An elevon on a thin wing is moved by a push rod from below and ahead. I need the lever inside the elevon that the rod pulls on, 400 a year.

Origin on the hinge line, x forward, z up, in mm. The rod's 1.5 mm clevis pin must sit at (0, −14); the clevis has a 2.2 mm gap. The elevon swings ±23°. Inside, the elevon is about 6 mm deep at x −9.6 and 3 mm at x −32, between skins 0.75 thick. A 2 mm web closes its front, from x −7.5 to −9.5, and reaches down to the lower skin. The lower skin has a slot 3.6 wide from the hinge back to x −22.

The servo can put 1.0 N·m on a 7.5 mm arm that turns ±46°, so the rod can push or pull with 133 N in mid-throw and 192 N at the ends. The lever is bonded in. Expect rain.

At full throw, rod force times lever is 192 N × 14 mm × cos 23° = 2.5 N·m, which has to spread into two thin skins. A lever that is also a rib does this best. Its rear part fills the elevon's depth from just behind the web to 32 mm behind the hinge and is glued to both skins.

From there an arm leaves through the slot in the lower skin, passes under the web and reaches forward to the pin. The web thus stays whole.

I mill it from 2 mm aluminium 7075-T6, which fits the clevis's 2.2 mm gap, and anodise it against the rain; its glued edges are sanded before bonding. The 1 mm cutter leaves a radius of 0.5 mm in the two inner corners, and the one under the web still clears it by about 0.15 mm. The pin's hole is 1.6 mm. At the peak force its edge bears 192 / (1.5 × 2) = 64 MPa, and the 1.8 mm of material ahead of it sees 27 MPa in shear. Bending is the weak point: at the web the arm is only about 4 mm deep and sees over 100 MPa in mid-throw. With the elevon fully up, the rod's line passes 7.5 mm from the middle of that section, which is 2 × 3.8 mm and then sees 192 × 7.5 / (2 × 3.8² / 6) = 300 MPa.

Phenolic laminate, which a laser could cut, bears only 100 to 150 MPa: a jammed elevon would break the arm, and control of the elevon would go with it. The aluminium yields at about 460 MPa, 1.5 times that bending stress, so the arm holds.

CAD program (CadQuery, mm):

```python
"""Horn. A rib inside the elevon whose arm reaches forward, under the web, to the pin below the hinge.

It is drawn flat: from the hinge line x points forward and y up (the brief's z), and the thickness lies along z.
It is milled from aluminium 7075-T6 and anodised.
"""

import math
import cadquery as cq

UP, DOWN = 1, -1
ROOT, TIP = 260, 1600
TAIL_X, TAIL_Z = -362, 7.5
CENTRE_ROWS = (-ROOT, 172, -21, 46, 20, 0), (0, 195, -21, 61, 23.5, 0), (ROOT, 172, -21, 46, 20, 0)
PANEL_ROWS = (ROOT, 172, -21, 46, 20, 0), (700, 24, -15.5, 28.5, 13, 4.5), (1150, -127, -10.5, 15.5, 7, 4.2), (TIP, -278, -5.5, 7, 3.2, 0.8)
WEIGHTS = {UP: (2.35, 3.0, 2.2, 2.8, 1.5, 1.0), DOWN: (4.8, 0.5, 4.8, 0.3, 2.8, 1.3)}
SKIN = 0.75
PLATE = 2
BOND = 0.05  # bond line
INSIDE = SKIN + BOND


def station(rows, y):
    """Leading edge x and z, back, belly and reflex at y, on the smooth curve through the rows."""
    shares = [math.prod((y - other[0]) / (row[0] - other[0]) for other in rows if other is not row) for row in rows]
    return [sum(share * row[k] for share, row in zip(shares, rows)) for k in range(1, 6)]


def foil(rows, y, t, side, depth=0.0):
    """x and z of the aerofoil at the chord fraction t squared, depth under its face."""
    nose_x, nose_z, back, belly, reflex = station(rows, y)
    weights, size = WEIGHTS[side], back if side == UP else belly

    def point(t):
        s, n = t * t, len(weights) - 1
        form = t * (1 - s) * sum(w * math.comb(n, k) * s**k * (1 - s) ** (n - k) for k, w in enumerate(weights))
        return nose_x + (TAIL_X - nose_x) * s, nose_z + (TAIL_Z - nose_z) * s - 6.75 * reflex * s * s * (1 - s) + side * (size * form + INSIDE * s)

    (x, z), (x0, z0), (x1, z1) = point(t), point(t - 1e-4), point(t + 1e-4)
    run = math.hypot(x1 - x0, z1 - z0)
    return x - side * depth * (z1 - z0) / run, z + side * depth * (x1 - x0) / run


def crossing(passed, low=0.0, high=1.1):
    """The place between low and high from which passed() is true."""
    for _ in range(24):
        middle = (low + high) / 2
        low, high = (low, middle) if passed(middle) else (middle, high)
    return high


def height(x, y, side, depth=0.0):
    """z of the back or belly at x, y, depth under the face."""
    rows, y = CENTRE_ROWS if abs(y) <= ROOT else PANEL_ROWS, abs(y)
    return foil(rows, y, crossing(lambda t: foil(rows, y, t, side, depth)[0] < x), side, depth)[1]


ELEVON_SPAN = (604, 1421)
HINGE_ENDS = [cq.Vector(x, y, height(x, y, UP, SKIN)) for x, y in zip((-282, -317), ELEVON_SPAN)]
HINGE_WAY = (HINGE_ENDS[1] - HINGE_ENDS[0]).normalized()
ELEVON_WEB_BEHIND = 8.5
ROD_Y = 1182
HORN_L = 14
CLEVIS_PIN_D = 1.5
CUTTER_R = 0.5  # left in the inner corners by the 1 mm cutter


def hinge_at(y):
    """A place on the elevon's hinge line, with y along it."""
    origin = HINGE_ENDS[0] + HINGE_WAY * ((y - ELEVON_SPAN[0]) / HINGE_WAY.y)
    forward = HINGE_WAY.cross(cq.Vector(0, 0, 1))
    return cq.Plane(origin, forward, forward.cross(HINGE_WAY))


LINKAGE = hinge_at(ROD_Y)


def level(x, side, depth):
    spot = LINKAGE.toWorldCoords((x, 0, 0))
    return x, height(spot.x, spot.y, side, depth) - LINKAGE.origin.z


front = -ELEVON_WEB_BEHIND - PLATE / 2 - BOND
points = [
    level(front, UP, INSIDE), level(-21, UP, INSIDE), level(-32, UP, INSIDE), level(-32, DOWN, INSIDE), level(-20, DOWN, INSIDE),
    level(-19, DOWN, -1.5), (2.6, -HORN_L - 3.6), (2.6, -HORN_L + 1.7), level(front, DOWN, 0.3)
]
radii = [0, 0, 0, 0, CUTTER_R, 0, 2.2, 2.2, CUTTER_R]

result = cq.Workplane("XY", origin=(0, 0, -PLATE / 2)).polyline(points).close().extrude(PLATE)
for (x, y), radius in zip(points, radii):
    if radius:
        result = result.edges("|Z").edges(cq.selectors.NearestToPointSelector((x, y, 0))).fillet(radius)

result = result.faces(">Z").workplane(origin=(0, -HORN_L, 0)).hole(CLEVIS_PIN_D + 0.1)
```
